Close a small diesel tank. Its outer body is already folded from 2 mm low-carbon steel sheet and forms the roof, two opposite walls and the feet. What's missing is the floor and the two open ends.

Inside, the walls are 236 mm apart, and the roof's underside is 130 mm above the plane on which the feet stand. Roof and walls are 305 mm long from one open end to the other. The roof's corners have an inside radius of 2 mm. The feet rest on a flat engine bracket, which the floor and its welds mustn't touch.

A weld-on hose tail, with a 22 mm flange and a 7.5 mm bore, will draw the fuel from one end; at least 7 litres must be usable. The tank shakes with the engine and must stay tight. Quantity: 500 a year.

Floor and ends are one strip of sheet folded into a U. That leaves no seam at the floor's two ends, where fuel and dirt lie. It is the same low-carbon sheet as the body, DC01, 2 mm thick, laser-cut and folded.

The U is 236 mm wide, to fit between the walls, and its upper corners are rounded by 2 mm to follow the roof. Its ends stand 3 mm inside the body's edges, which leaves a ledge for a fillet weld all round. The floor's underside is 6 mm above the feet, so the weld below it stays off the bracket.

Inside, that leaves 236 × 295 × 122 mm, about 8.5 litres.

The outlet is a 10 mm hole in the middle of one end, 25 mm above the feet. Its lower edge is 12 mm above the floor. Water and dirt settle below it, and about 7.6 litres remain usable.

The model, in build123d:

```python
"""Fuel tank base. Bottom and both ends, welded into the shell."""

import math
from build123d import *

def polar(centre, radius, angle):
    return centre[0] + radius * math.cos(math.radians(angle)), centre[1] + radius * math.sin(math.radians(angle))


def heading(a, b):
    return math.degrees(math.atan2(b[1] - a[1], b[0] - a[0]))


FUEL_TANK = (240, 305, 132)
TANK_T = 2


def along(x, y, z, way=1):
    """The place of a piece whose z axis points forward (way 1) or back (-1)."""
    return Location((x, y, z), (-90 * way, 0, 0))


def outline(points, plane=Plane.XY):
    """A polygon; a third number at a corner is its radius."""
    points = points if sum(a[0] * b[1] - a[1] * b[0] for a, b in zip(points, [*points[1:], points[0]])) > 0 else points[::-1]
    with BuildSketch(plane) as sketch:
        Polygon(*[p[:2] for p in points], align=None)
        for p in points:
            if len(p) > 2 and p[2]:
                fillet(sketch.vertices().sort_by_distance((*p[:2], 0))[0], p[2])
    return sketch.sketch


def folded(points, t, radius, plane=Plane.XY):
    """The section of a folded sheet: points are one face, and the metal lies to their left."""
    ways = [heading(a, b) for a, b in zip(points, points[1:])]
    turns = [0] + [(b - a + 180) % 360 - 180 for a, b in zip(ways, ways[1:])] + [0]
    near = [(*p, bool(turn) * (radius + t * (turn > 0))) for p, turn in zip(points, turns)]
    far = [(*polar(p, t / math.cos(math.radians(turn / 2)), way + 90 + turn / 2), bool(turn) * (radius + t * (turn < 0))) for p, turn, way in zip(points, turns, [ways[0], *ways])]
    return outline(near + far[::-1], plane)


def drill(places, d, depth=None):
    """Holes down from these places, in the piece being built."""
    with Locations(*places):
        Cylinder(d / 2, depth or 2000, align=(Align.CENTER, Align.CENTER, Align.MAX if depth else Align.CENTER), mode=Mode.SUBTRACT)


tank_ports = lambda size: [25] if size == FUEL_TANK else [25, size[2] - 30]  # height of the outlet; only a tank of another size also gets a return
size = FUEL_TANK

w, long, h = size
with BuildPart() as base:
    extrude(folded([(-long / 2 + 3, h), (-long / 2 + 3, 6), (long / 2 - 3, 6), (long / 2 - 3, h)], TANK_T, TANK_T, Plane.YZ), amount=w / 2, both=True)
    extrude(outline([(-w / 2 + TANK_T, 0), (w / 2 - TANK_T, 0), (w / 2 - TANK_T, h - TANK_T, TANK_T), (-w / 2 + TANK_T, h - TANK_T, TANK_T)], Plane.XZ), amount=long, both=True, mode=Mode.INTERSECT)
    drill([along(0, -long / 2, z, -1) for z in tank_ports(size)], 10, 10)

result = base.part
```
